- Closes the front of a walking robot's left shin, which houses two ankle drives, and helps to carry up to 32 N m of ankle torque to the knee.
- Datum: floor under the leg's middle; x outward, y back, z up, in mm. The plate's seat is y = -28.5.
- Knee adapter: M4 threads at x -10.3 and 2, z 215.5. From x 11 to 30.25 a ledge on it stands forward to y = -32.5, with its underside at z = 212.
- Ankle yoke: M4 threads at x -8.5 and 7, z 81.
- Outer side plate, x 21 to 24, and out to x = 30.25 from z 202 to 212: lugs on its inside have M2.5 threads at x 11.5 and 17.5, z 93, 139, 152 and 198.
- Inner side plate: x -29 to -26.
- Drive cases: fronts at y = -25.
- Their plugs reach y = -29.5, at x -24.4 to -19.2, z 109 to 123 and 168 to 182, and must stay in.
- A 4 mm lead runs down before the cases, at x = -6, from z 197 to 116.
- Sixty a year, for indoor use.

Between the drive cases and the seat there are 3.5 mm, too little for a 4 mm lead, and the plugs stand 1 mm past the seat. A plate spaced further out would need longer side plates. I mill a pocket into the rear face of a 4 mm plate of 6061 instead.

The pocket is 1.5 mm deep, from x -25.5 to -2 and z 107 to 204. It gives the lead 5 mm of room. Its floor lies 0.5 mm before the plugs, so they can't work out, and no clamps are needed. The floor keeps 2.5 mm of metal.

The plate covers both side plates' edges, 53 mm across. A tab at the top reaches up to the adapter's two M4 screws, and an ear runs out to x = 30.25 below the knee. Four M4 screws at the ends carry the main load, and eight M2.5 screws tie the outer edge along its length. All heads are countersunk; the M4 ones leave 1.8 mm of plate beneath them.

The countersunk heads fix the plate's height, so a top edge at z = 212 beside the tab would have no gap to the adapter's ledge. I keep that edge at z = 211.8, which leaves 0.2 mm. The two inside corners at the tab's root have a radius of 2 mm, since a cutter going round the outline can't leave them sharp. The outer one ends at x = 11, where the ledge begins, so it keeps the same gap.

The part in build123d (millimetres):

```python
"""Left shin front plate."""

from dataclasses import dataclass, replace
from math import hypot, sqrt
from build123d import *

KNEE_Z = 253
CLEARANCE = {2: 2.4, 2.5: 2.9, 3: 3.4, 4: 4.5, 5: 5.5}
SUNK_HEAD = 2.24  # ISO 10642, times the thread's diameter
BALL_BEARINGS = {"MR84": (4, 8, 3), 686: (6, 13, 5), 688: (8, 16, 5), 6800: (10, 19, 5), 6802: (15, 24, 5)}
SUN_TEETH = 12
PLANET_TEETH = 24
BACKLASH = 0.04
LIP, BEARING_WIDTH, RETAINER = 1, 5, 2  # one behind the other, from the front face
GEARS_FRONT = LIP + BEARING_WIDTH + RETAINER
HUB_END = 0.2 - LIP - BEARING_WIDTH  # the hub ends inside the narrowest bearing, so the retaining ring always bears on the inner ring
END_PLAY = 0.2
COVER = 1.5
ROD_SEAT = 9
ROD_GUIDE = 1.5
ROD_MAGNET_GAP = 1.8
RING_PILOT = 0.5
WINDING_HEAD = 1.8
THRUST_DISC = 0.3
MOUNT_PLATE = 2
CUP_FLOOR = 1.2
BOARD = 1.2
TERMINAL_RING = 0.8
MOTOR_SOCKET = 2.4


@dataclass(frozen=True)
class Module:
    name: str
    train: str  # the size whose flange, first stage, shaft and board it has
    width: float
    length: float
    corner: float
    plain: float  # length at the front without flutes
    window: tuple  # shows the ring gear: width, length, and how far it lies from the front face
    holes: tuple  # case holes in one quarter
    case_screw: float
    cover_screw: tuple  # M2 of bearing cap and rear cover, in one quarter
    bearing: tuple  # crossed roller bearing: bore, outside
    flange: tuple  # diameter, stand-out, spigot
    bolts: tuple  # circle, thread
    tooth: float
    faces: tuple  # width of the planets: output stage, first stage
    carrier: float
    pin: tuple  # the planets' pins: size, tolerance, and how far under size that is
    pin_lengths: tuple  # output stage, first stage
    pin_seat: float  # how much of an output pin is in retaining ring and flange
    bush: tuple  # in the planets: outside, and the length in each stage
    ring: float
    o_ring: float  # bore
    ring_pin: tuple  # length, angle of the first
    room: float  # bore round the motor
    rotor_bearing: int | str
    hub: float
    stator: tuple  # diameter, stack, bore
    board: float
    torque: tuple  # rated, peak, N m
    rpm: int
    grams: tuple  # stator, magnets, bearing
    case: str = ""  # the name of a housing of its own

    @property
    def orbit(self):
        return self.tooth * (SUN_TEETH + PLANET_TEETH) / 2

    @property
    def thinning(self):
        """What comes off each tooth."""
        return self.tooth * BACKLASH / 2

    @property
    def pin_d(self):
        return self.pin[0] - self.pin[2]

    @property
    def span(self):
        return self.length + COVER

    @property
    def diagonal(self):
        """From the axis to the flat of a corner."""
        return (self.width - self.corner) / sqrt(2)

    @property
    def window_depth(self):
        """Just through the wall at its ends. Before the ring gear it leaves a floor, which keeps the grease in."""
        return round(self.width / 2 - sqrt(self.ring ** 2 - self.window[0] ** 2) / 2 + 0.1, 1)

    @property
    def socket_mouth(self):
        return self.board / 2 - 1.5

    @property
    def motor_socket(self):
        """From the axis to the row of the phase pins."""
        return self.board / 2 - 7.3

    @property
    def dowel(self):
        """The dowel in the flange: diameter, and distance from the axis."""
        return self.bolts[1], self.bearing[0] / 2 - 3

    @property
    def cup_bore(self):
        return BALL_BEARINGS[self.rotor_bearing][0] - 0.3

    # The stack inside, as the z of each piece's rear face
    @property
    def second_z(self):
        return -GEARS_FRONT - END_PLAY - self.faces[0]

    @property
    def carrier_z(self):
        return self.second_z - END_PLAY - self.carrier

    @property
    def first_z(self):
        return self.carrier_z - END_PLAY - self.faces[1]

    @property
    def ring_z(self):
        return self.first_z - END_PLAY

    @property
    def disc_z(self):
        return self.ring_z - THRUST_DISC

    @property
    def stator_z(self):
        return self.disc_z - MOUNT_PLATE - 0.4 - WINDING_HEAD - self.stator[1]

    @property
    def hub_z(self):
        return self.stator_z + CUP_FLOOR + ROD_GUIDE + 0.7

    @property
    def cup_z(self):
        return self.stator_z - RING_PILOT

    @property
    def board_z(self):
        return self.stator_z - WINDING_HEAD - TERMINAL_RING - END_PLAY - MOTOR_SOCKET - BOARD

    @property
    def rod_z(self):
        return self.board_z + BOARD + ROD_MAGNET_GAP

    @property
    def rod_length(self):
        return HUB_END + ROD_SEAT - self.rod_z


LARGE = Module(
    name="Large", train="Large", width=60, length=53, corner=8.5, plain=15.5, window=(21, 9, 6.5), holes=((23, 23),), case_screw=4, cover_screw=(26, 16.5),
    bearing=(40, 51), flange=(45, 4, 16), bolts=(32, 4), tooth=0.8, faces=(7, 4), carrier=4, pin=(6, "f7", 0.02), pin_lengths=(16, 8), pin_seat=9,
    bush=(8, 6, 4), ring=56, o_ring=52, ring_pin=(12, 135), room=56.4, rotor_bearing=686, hub=18, stator=(52, 12, 36), board=54, torque=(10, 36), rpm=60,
    grams=(104, 13, 30))
SMALL = Module(
    name="Small", train="Small", width=44, length=43, corner=7, plain=0, window=(6, 5.5, 6.5), holes=((16.5, 16.5),), case_screw=2.5, cover_screw=(19.3, 13),
    bearing=(30, 41), flange=(33, 3.5, 10), bolts=(24, 3), tooth=0.5, faces=(5, 3), carrier=3, pin=(4, "h6", 0), pin_lengths=(12, 6), pin_seat=7,
    bush=(5.5, 4, 3), ring=41.2, o_ring=37, ring_pin=(10, 225), room=41.6, rotor_bearing="MR84", hub=12, stator=(38, 7, 26), board=40, torque=(3, 10), rpm=75,
    grams=(36, 5, 23))
MEDIUM = replace(
    SMALL, name="Medium", width=50, length=45.5, corner=9, plain=45.5, window=(), holes=((11.5, 22.5), (18, 17.5)), cover_screw=(22, 13), faces=(7.5, 3),
    pin_lengths=(14, 6), bush=(5.5, 6, 3), ring_pin=(12, 225), room=46, stator=(43, 7, 31), torque=(4, 16), grams=(42, 6.5, 23))


@dataclass(frozen=True)
class Fork:
    size: Module
    plate: float  # face plate and idler plate
    reach: float  # from the flange before to this axis
    collar: float  # the round part of the bracket's base
    base: float  # half width of the base
    base_screws: tuple
    screw: float  # length of the screws into the base; those into the module are 2 longer
    idler: int
    gap: float  # from the middle to a cheek
    head: float  # radius of a cheek's end

    @property
    def half(self):
        return self.size.span / 2


LEG_FORK = Fork(LARGE, plate=3, reach=45, collar=1.5, base=30, base_screws=(-38.5, 23.5), screw=10, idler=6802, gap=35, head=22.5)
HOLDER_WALL = 3
HOLDER_HALF = 35
SHIN_INNER = -26
SHIN_PLATE = 3
SHIN_FRONT = -28.5
FRONT_PLATE = 4
SHIN_OUTER = SHIN_INNER + MEDIUM.span
ADAPTER_TOP = KNEE_Z - HOLDER_HALF
SHIN_WAY = (-25.5, -2, 107, 204, 1.5)
SHIN_TOP = ADAPTER_TOP - 6
SHIN_BOTTOM = 76
TONGUE_Z = 202
KNEE_OUTER = LEG_FORK.half + HOLDER_WALL
CRANK_Z = (175, 116)
FRONT_SCREWS = [(x, z + dz) for z in CRANK_Z for dz in (23, -23) for x in (11.5, 17.5)]
ADAPTER_SCREWS, YOKE_SCREWS = [(-10.3, 215.5), (2, 215.5)], [(-8.5, 81), (7, 81)]
TOP = (Align.CENTER, Align.CENTER, Align.MAX)
Y = Vector(0, 1, 0)


def mouth(at, out):
    """The place of a hole or screw in a face that looks along out."""
    return Plane(Vector(at), z_dir=Vector(out)).location


def on_front(y, points, out=-1):
    return [mouth((x, y, z), out * Y) for x, z in points]


def outline(points, radius=0, mode=Mode.ADD):
    """A polygon in the open sketch; a third number in a point, or else radius, rounds that corner."""
    area = sum(a[0] * b[1] - a[1] * b[0] for a, b in zip(points, [*points[1:], points[0]]))
    face = Face(Wire.make_polygon([p[:2] for p in (points if area > 0 else points[::-1])]))
    for p in points:
        if r := (p[2] if len(p) > 2 else radius):
            face = face.fillet_2d(r, [min(face.vertices(), key=lambda v: hypot(v.X - p[0], v.Y - p[1]))])
    add(face, mode=mode)


def prism(plane, points, start, end, radius=0, mode=Mode.ADD):
    """Extrudes an outline on a plane from one offset to another."""
    with BuildSketch(plane.offset(start), mode=Mode.PRIVATE) as sketch:
        outline(points, radius)
    extrude(plane.offset(start) * sketch.sketch_local, end - start, dir=plane.z_dir, mode=mode)


def holes(places, diameter, depth):
    with Locations(*places):
        Cylinder(diameter / 2, depth, align=TOP, mode=Mode.SUBTRACT)


def countersinks(places, diameter, depth):
    with Locations(*places):
        Cone(diameter / 2 - depth, diameter / 2, depth, align=TOP, mode=Mode.SUBTRACT)


def sunk_holes(places, thread, depth):
    holes(places, CLEARANCE[thread], depth)
    countersinks(places, SUNK_HEAD * thread, (SUNK_HEAD * thread - CLEARANCE[thread]) / 2)


inner, outer, face = SHIN_INNER - SHIN_PLATE, SHIN_OUTER + SHIN_PLATE, SHIN_FRONT - FRONT_PLATE
edge = SHIN_TOP - 0.2  # beside the tab, clear of the adapter's ledge
with BuildPart() as plate:
    prism(Plane.XZ, [(inner, 91), (inner + 9, SHIN_BOTTOM), (outer, SHIN_BOTTOM), (outer, TONGUE_Z, 2), (KNEE_OUTER, TONGUE_Z), (KNEE_OUTER, edge),
                     (9, edge, 2), (9, ADAPTER_TOP + 3), (-17, ADAPTER_TOP + 3), (-17, edge, 2), (inner, edge)], -SHIN_FRONT, -face)
    left, right, low, high, depth = SHIN_WAY  # its floor keeps the plugs in
    prism(Plane.XZ, [(left, low), (right, low), (right, high), (left, high)], -SHIN_FRONT, depth - SHIN_FRONT, 3.5, Mode.SUBTRACT)
    sunk_holes(on_front(face, ADAPTER_SCREWS + YOKE_SCREWS), 4, FRONT_PLATE)
    sunk_holes(on_front(face, FRONT_SCREWS), 2.5, FRONT_PLATE)

result = plate.part
```
